Our skidder steers by bending at an upper and a lower hinge, each with its own pin. That is 300 pins a year, all alike.

Heights are from the middle of a hinge. Two taper roller bearings with 100 bores sit in the rear frame, centred about 26 above and below. Outside them, sleeves of 100 × 120 pass through the front frame's fork plates, centred at 79, and end at +99 and -99. The pin must clamp sleeves and inner rings endwise. At the bottom a cap with three M16 bolts on a 56 circle bears on the lower sleeve, over a shim pack of nominally 2 under the pin's end. The front frame's fork keeps the cap, and with it the pin, from turning.

The worst load is 313 kN sideways. The upper pin also carries a magnet of 20 × 3 on the axis, read by a sensor on the rear frame, whose arm begins at +114. Steering is 45 degrees each way, in mud.

With 313 kN shared by two bearings, each half has at most 53 mm of lever to its fork plate. That is 8.3 kNm, or 84 MPa in a 100 mm pin. I turn it from 42CrMo4, which leaves ample reserve for shocks.

The shank is 99.96, so it slides through bearings and sleeves by hand. A head of 148 covers the upper sleeve's end and takes the clamping force. The shank stops at -97, 2 short of the sleeve's end. The shim pack fills that gap, so its thickness alone sets the bearings' preload when the cap is tight.

Three M16 threads run 43 deep into the lower end, and stop about 28 short of the most bent part.

The head is 12 thick. A pocket of 20.5, 2 deep, centres the magnet, which then stands 1 proud and still 2 below the sensor's arm. The lower pin has the pocket too, so there is one part to stock.

The part in CadQuery (millimetres):

```python
"""Hinge pin. A pocket in its head centres the angle magnet."""

import cadquery as cq

BEARING_30220 = (100, 180, 37, 29)
FORK_GAP = 128
FORK_T = 30
FORK_FACE, STAND_OUT = FORK_GAP / 2 + FORK_T, 5  # the sleeves stand out of the fork, so that head and cap clamp the bearings alone
SLEEVE_END = FORK_FACE + STAND_OUT
CAP_BOLTS = (56, 3)  # pitch circle, count
CAP_SHIM = 2
MAGNET_SEAT = (20.5, 2)

pocket, depth = MAGNET_SEAT
r, end = BEARING_30220[0] / 2 - 0.02, SLEEVE_END

shank = (
    cq.Workplane("XY", origin=(0, 0, CAP_SHIM - end))
    .circle(r)
    .extrude(2 * end - CAP_SHIM)
    .faces("<Z")
    .edges()
    .chamfer(2)
)
head = (
    cq.Workplane("XY", origin=(0, 0, end))
    .circle(74)
    .extrude(10 + depth)
    .faces(">Z")
    .edges()
    .chamfer(1)
    .faces(">Z")
    .workplane()
    .hole(pocket, depth)
)
bolt_holes = (
    cq.Workplane("XY", origin=(0, 0, -end))
    .polarArray(CAP_BOLTS[0] / 2, 0, 360, CAP_BOLTS[1])
    .circle(16 / 2)
    .extrude(45)
)

result = shank.union(head).cut(bolt_holes)
```
